Needed, 1,000 a year: one half of the end segment of a prosthetic little finger, on the ring-finger side. The other half closes on it at the finger's mid-plane, and a limb centre must be able to open the segment again.

Positions are from the middle joint's axis, x along the open finger, z toward the palm side.

- Pivot: 2.97 mm at (0, 0), between steel plates with inner faces 3.9 mm from the mid-plane.
- Strut: 1.52 mm thick, on the mid-plane, pulling with 215 N on a 2 mm pin at (2.6, 3.6). Each half takes half of that.
- Pad: a rubber pad with a flat back lies 0.6 mm above the fingertip's axis, which starts at (12.4, 1.5) and rises at 25 degrees. It has a key 4 × 2 mm and 1.2 mm deep on the mid-plane, from 5.5 to 9.5 mm along that axis.
- The fingertip ends 18 mm along that axis.
- Knocks and sweat are daily.

With only 12.5 mm between joint and bend, the pivot, strut, screws and pad crowd together, and the coring has to fit round them. The half is moulded in PA6-GF30, with everything inside opening toward the mid-plane.

This half holds the threads of the two closing screws, in slightly tapered pilot holes of about 1.3 mm and 3.7 mm deep. Thread-forming screws need no inserts and can be taken out for repair, but the pad is glued across both halves and must first be cut loose.

One long pocket of the same width would leave no nylon beside the first screw. Two round ones, about 3.1 mm across and 3.2 mm deep, stand either side of it and leave about 1.9 mm of nylon to the pilot hole. They thin the thickest part, so it sinks less in the mould.

The strut's pin bears in a bronze bush in a blind seat: 108 N / (3 × 2.1 mm) = 17 MPa on the nylon. Near the joint the half is 3.8 mm thick, 0.1 mm clear of the steel plate, and its pivot hole is reamed to 3.03 mm.

The part in CadQuery (millimetres):

```python
"""Little distal body."""

import math
import cadquery as cq

DRAFT = 1.5

MIDDLE = 12.5  # middle joint to the fixed bend
REST = 7       # bend of the middle joint with the hand open
TIP = 18.0     # fixed bend to fingertip
TIP_BEND = 18
PIVOT_D = 3.0
PRESS = 0.02
STRUT_EYE = (2.6, 3.6)
LUG_HALF = 3.8
HUB_SLOT = 1.07
EYE_BUSH_D = 3.0
EYE_BUSH_L = 2.1
PAD_START, PAD_SEAT, PAD_KEY = 1.0, 0.6, (5.5, 9.5, 1.0, 1.2)  # key: from, to, half width, depth
SHORT_POCKETS = [(8.9, 1.8), (15.7, 0.7)]  # core the little finger's distal segment


def polar(r, angle, about=(0, 0)):
    return about[0] + r * math.cos(math.radians(angle)), about[1] + r * math.sin(math.radians(angle))


def belt(circles):
    """The outline of a belt laid anticlockwise round circles (x, y, radius)."""
    normals = []
    for (x0, y0, r0), (x1, y1, r1) in zip(circles, circles[1:] + circles[:1]):
        normals.append(math.degrees(math.atan2(y1 - y0, x1 - x0) - math.acos((r0 - r1) / math.hypot(x1 - x0, y1 - y0))))
    arcs = []
    for k, (x, y, r) in enumerate(circles):
        sweep = (normals[k] - normals[k - 1]) % 360
        arcs.append([cq.Vector(*polar(r, normals[k - 1] + sweep * t, (x, y)), 0) for t in (0, 0.5, 1)])
    edges = []
    for (a, m, b), (following, _, _) in zip(arcs, arcs[1:] + arcs[:1]):
        edges += [cq.Edge.makeThreePointArc(a, m, b), cq.Edge.makeLine(b, following)]
    return cq.Sketch().face(cq.Wire.assembleEdges(edges))


def arch(a, b, up, fullness, spans=12):
    """Half a section from a to b that rises by the vector up. Fullness 2 is an ellipse."""
    a, b, up = cq.Vector(a), cq.Vector(b), cq.Vector(up)
    centre, half = (a + b) * 0.5, (a - b) * 0.5
    width, height = half.Length, up.Length
    inward = half.normalized() * (math.tan(math.radians(DRAFT)) * height)
    fine = []
    for k in range(121):
        c, s = math.cos(k * math.pi / 120), math.sin(k * math.pi / 120)
        power = 2 / fullness
        fine.append((math.copysign(abs(c) ** power, c), s ** power if 0 < k < 120 else 0))
    run = [0]
    for p, q in zip(fine, fine[1:]):
        run.append(run[-1] + math.hypot((q[0] - p[0]) * width, (q[1] - p[1]) * height))
    points = [a]
    for k in range(1, spans):
        target = run[-1] * k / spans
        i = max(j for j, length in enumerate(run) if length <= target)
        t = (target - run[i]) / (run[i + 1] - run[i])
        wide, high = (p + (q - p) * t for p, q in zip(fine[i], fine[i + 1]))
        points.append(centre + (half - inward * high) * wide + up * high)
    ways = [(up * way - inward).normalized() * (run[-1] / spans) for way in (1, -1)]
    return cq.Edge.makeSpline([*points, b], tangents=ways, parameters=list(range(spans + 1)), scale=False)


def even(rows, count):
    """Rows at even steps, on curves that pass through the given ones without overshoot."""
    steps = [math.hypot(b[0] - a[0], max(abs(v - u) for u, v in zip(a[1:4], b[1:4]))) for a, b in zip(rows, rows[1:])]
    rates = [[(v - u) / h for u, v in zip(a, b)] for a, b, h in zip(rows, rows[1:], steps)]
    slopes = [rates[0], *([2 * p * q / (p + q) if p * q > 0 else 0 for p, q in zip(a, b)] for a, b in zip(rates, rates[1:])), rates[-1]]
    out = []
    for i in range(count):
        s, k = i * sum(steps) / (count - 1), 0
        while k < len(steps) - 1 and s > steps[k]:
            s, k = s - steps[k], k + 1
        t, h = s / steps[k], steps[k]
        out.append([(1 + 2 * t) * (1 - t) ** 2 * a + t * (1 - t) ** 2 * h * p + t * t * (3 - 2 * t) * b + t * t * (t - 1) * h * q
                    for a, b, p, q in zip(rows[k], rows[k + 1], slopes[k], slopes[k + 1])])
    return out


def digit_body(rows):
    """The half at -Y of a finger along X through rows (x, z0, z1, half width, fullness)."""
    wires = []
    for x, z0, z1, half, fullness in even(rows, 26):
        a, b = cq.Vector(x, 0, z0), cq.Vector(x, 0, z1)
        wires.append(cq.Wire.assembleEdges([arch(a, b, (0, -half, 0), fullness), cq.Edge.makeLine(b, a)]))
    return cq.Solid.makeLoft(wires)


def distal_rows():
    rows, bend = [], math.radians(TIP_BEND)
    for back, low, high, half in [(MIDDLE - 2.0, -3.9, 2.6, 4.6), (MIDDLE - 4.5, -5.2, 4.4, 5.5), (MIDDLE - 8.5, -5.5, 6.2, 5.8)]:
        rows.append((-back * math.cos(bend), back * math.sin(bend) + low, back * math.sin(bend) + high, half, 2.5))
    rows += [(-1.0, -5.6, 4.7, 5.5, 2.5), (3.0, -5.0, 4.4, 5.2, 2.5), (9.0, -4.7, 4.6, 5.2, 2.5)]
    return rows + [(TIP - back, -4.4 * size, 4.0 * size, 5.0 * size, 2.4) for back, size in [(5.0, 1), (2.5, 0.88), (1.0, 0.64), (0.25, 0.35), (0, 0.1)]]


def pad_seat(grow=0.0):
    corner = (PAD_START - grow, PAD_SEAT - grow)
    return (
        cq.Sketch()
        .polygon([corner, (30, PAD_SEAT - grow), (30, 9), (PAD_START - 1.5 - grow, 9), corner])
        .vertices(">>X[1]")
        .fillet(3.5)
        .reset()
    )


def hub_outline(grow=0.0):
    return belt([(0, 0, 4.1 + grow), (5.0, -0.4, 2.6 + grow), (*STRUT_EYE, 2.8 + grow)])


# The fingertip's frame at the fixed bend, seen from the middle joint
bend_x, bend_z = polar(MIDDLE, REST)
tip_frame = cq.Location(cq.Vector(bend_x, 0, bend_z), cq.Vector(0, 1, 0), -REST - TIP_BEND)

# Where the two screws cross a distal segment, seen from the middle joint
half_screws = [(tip_frame * cq.Location(cq.Vector(x, 0, z))).toTuple()[0] for x, z in [(-1.5, -2.0), (TIP - 6.5, -1.6)]]

# The outside of the half, with the seat of the pad
pad = (
    cq.Workplane("XZ", origin=(0, 0.01, 0))
    .placeSketch(pad_seat(), pad_seat(0.07).moved(cq.Location(cq.Vector(0, 0, 6.51))))
    .loft(ruled=True)
)
tip = cq.Workplane(obj=digit_body(distal_rows())).cut(pad)

lug_side = (
    cq.Sketch()
    .polygon([(-6, -8), (4.6, -8), (4.8, 1.5), (9.0, 9.0), (-6, 9.0), (-6, -8)])
    .vertices(">>Y[1]")
    .fillet(3)
    .reset()
)
hub = (
    cq.Workplane("XZ")
    .placeSketch(hub_outline(0.05), hub_outline().moved(cq.Location(cq.Vector(0, 0, LUG_HALF))))
    .loft(ruled=True)
)
half = (
    cq.Workplane(obj=tip.val().moved(tip_frame))
    .cut(cq.Workplane("XZ", origin=(0, -LUG_HALF, 0)).placeSketch(lug_side).extrude(8 - LUG_HALF))
    .union(hub)
)

# The strut's slot with a blind seat for its bush
slot = (
    cq.Sketch()
    .polygon([(-6, -2.2), (6.0, -2.2), (6.4, 9), (-6, 9), (-6, -2.2)])
    .vertices(">>X[1]")
    .fillet(3)
    .reset()
)
half = half.cut(cq.Workplane("XZ").placeSketch(slot).extrude(HUB_SLOT))
half = half.cut(cq.Workplane("XZ").center(*STRUT_EYE).circle(EYE_BUSH_D / 2 - PRESS).extrude(HUB_SLOT + EYE_BUSH_L))

# The pad's groove
groove = (
    cq.Workplane("XZ")
    .moveTo(PAD_KEY[0], PAD_SEAT - PAD_KEY[3])
    .lineTo(PAD_KEY[1], PAD_SEAT - PAD_KEY[3])
    .lineTo(PAD_KEY[1], PAD_SEAT + 0.5)
    .lineTo(PAD_KEY[0], PAD_SEAT + 0.5)
    .close()
    .extrude(PAD_KEY[2])
)
half = half.cut(cq.Workplane(obj=groove.val().moved(tip_frame)))

# Two pockets and the pilot holes
for x, z in SHORT_POCKETS:
    half = half.cut(cq.Workplane(obj=cq.Solid.makeCone(1.6, 1.3, 4.2, cq.Vector(x, 1, z), cq.Vector(0, -1, 0))))
for x, _, z in half_screws:
    half = half.cut(cq.Workplane(obj=cq.Solid.makeCone(0.66, 0.63, 4.7, cq.Vector(x, 1, z), cq.Vector(0, -1, 0))))

# A pivot hole is reamed after moulding
result = half.cut(cq.Workplane("XZ").circle((PIVOT_D + 0.03) / 2).extrude(20, both=True))
```
